A stock wheel must be bolted to the driven axle of a patrol robot; this part joins them. Take the outer face of the axle's outer bearing as zero, and measure outward.

The axle is 19.97 mm to 45, with a 6 mm key from 7 to 39 that stands 12.5 from the axis. A nut with a 30 mm washer bears at 47. The part must also clamp the bearing's inner ring at zero. A shaft seal for 32 mm runs at 4 to 11. The bearing housing, 60 mm across, ends at 12.

The wheel's 3 mm disc seats at 24. It has a 66 centre hole and four 11 mm holes on a 100 circle, for M10 studs with a knurl 9 mm long and 10.8 across its crests. A snap-on cap covers the middle; its skirt, 65.7 inside, starts at 39, and its inner bead, 65 across, sits at 40 to 43.

Peak torque is 80 N m both ways, outdoors. Yearly need: 160.

The key sets the material. At 80 N m it pushes with 80 / 0.010 = 8 kN on a flank about 26 long and 2.5 high: 123 MPa, reversing. In 7075-T6 that is about a quarter of yield, and the part stays light.

It is turned from bar, with a broached keyway, and hard-anodised, and its sizes hold after coating. Plain anodising is too thin and soft for the seal: with grit under it, the lip would groove the neck. The neck is then polished to Ra 0.2 to 0.8. From the bearing outward come a 32 mm neck for the seal, a 122 mm flange and a 65.8 mm pilot that centres the wheel. The neck's end face clamps the bearing ring when the nut is tightened.

The flange starts at 14, so it clears the housing by 2, and it is 10 thick to hold the studs' full 9 mm of knurl. The stud holes are reamed to 10.5 and plugged while the hub is coated, so the knurls bite into bare metal and not into a hard, brittle skin. A groove in the pilot, 64.6 across and 3 wide, takes the cap's bead with a little play, so that the cap isn't held by friction alone.

CAD program (build123d, mm):

```python
"""Hub. z runs outward along the axle; the outer bearing's outer face, the brief's zero, lies at z = 88."""

import math
from build123d import *

def pair(half, middle=0):
    return middle - half, middle + half


def bolt_circle(d, count, start=0):
    angles = [math.radians(start + 360 * k / count) for k in range(count)]
    return [(d / 2 * math.cos(a), d / 2 * math.sin(a)) for a in angles]


LEAD_IN = 0.5
CLIP_Z = 88
HUB_BACK, HUB_FACE, HUB_END, HUB_BORE, HUB_PILOT = 102, 112, 135, 20, 66
HUB_OUTSIDE = [(32, CLIP_Z, HUB_BACK), (122, HUB_BACK, HUB_FACE), (HUB_PILOT - 0.2, HUB_FACE, HUB_END)]
HUB_INSIDE = [(HUB_BORE, CLIP_Z, HUB_END)]
HUB_GROOVE = (64.6, HUB_END - 7, HUB_END - 4)
STUDS = bolt_circle(100, 4, 45)
STUD_HOLE = 10.5
HUB_KEY = 6
HUB_KEYWAY_TOP = 12.8
CUT = Mode.SUBTRACT


def block(xs, ys, zs, corner=0, mode=Mode.ADD):
    """A block between two values on each axis, with its upright edges rounded."""
    with BuildSketch(Plane.XY.offset(zs[0])) as plan:
        with Locations((sum(xs) / 2, sum(ys) / 2)):
            Rectangle(abs(xs[1] - xs[0]), abs(ys[1] - ys[0]))
        if corner:
            fillet(plan.vertices(), corner)
    extrude(plan.sketch, zs[1] - zs[0], mode=mode)


def boss(d, start, end, spots=((0, 0),), plane=Plane.XY, mode=Mode.ADD):
    with BuildSketch(plane.offset(start)) as rounds:
        with Locations(*spots):
            Circle(d / 2)
    extrude(rounds.sketch, end - start, mode=mode)


def holes(d, start, end, spots=((0, 0),), plane=Plane.XY):
    boss(d, start, end, spots, plane, CUT)


def spun(corners, mode=Mode.ADD):
    """An outline of (radius, z) revolved about z."""
    with BuildSketch(Plane.XZ) as section:
        Polygon(*corners, align=None)
    revolve(section.sketch, Axis.Z, mode=mode)


def stepped(steps, side=1):
    """The (radius, z) line of steps (diameter, from, to), with a lead-in on each edge; side -1 is a bore."""
    line = []
    for k, (d, start, end) in enumerate(steps):
        for z, way, other in ((start, 1, k - 1), (end, -1, k + 1)):
            rise = side * (d - steps[other][0]) / 2 if 0 <= other < len(steps) else d
            edge = [(d / 2 - side * LEAD_IN, z), (d / 2, z + way * LEAD_IN)] if rise > LEAD_IN else [(d / 2, z)]
            line += edge[::way]
    return line


def turned(outside, inside=None):
    bore = stepped(inside, -1) if inside else [(0, outside[0][1]), (0, outside[-1][2])]
    spun(stepped(outside) + bore[::-1])


def annulus(bore, d, start, end, mode=Mode.ADD):
    spun([(bore / 2, start), (d / 2, start), (d / 2, end), (bore / 2, end)], mode)


with BuildPart() as hub:
    turned(HUB_OUTSIDE, HUB_INSIDE)
    annulus(HUB_GROOVE[0], HUB_PILOT, *HUB_GROOVE[1:], CUT)
    block((0, HUB_KEYWAY_TOP), pair(HUB_KEY / 2), (CLIP_Z, HUB_END), mode=CUT)
    holes(STUD_HOLE, HUB_BACK, HUB_FACE, STUDS)

result = hub.part
```
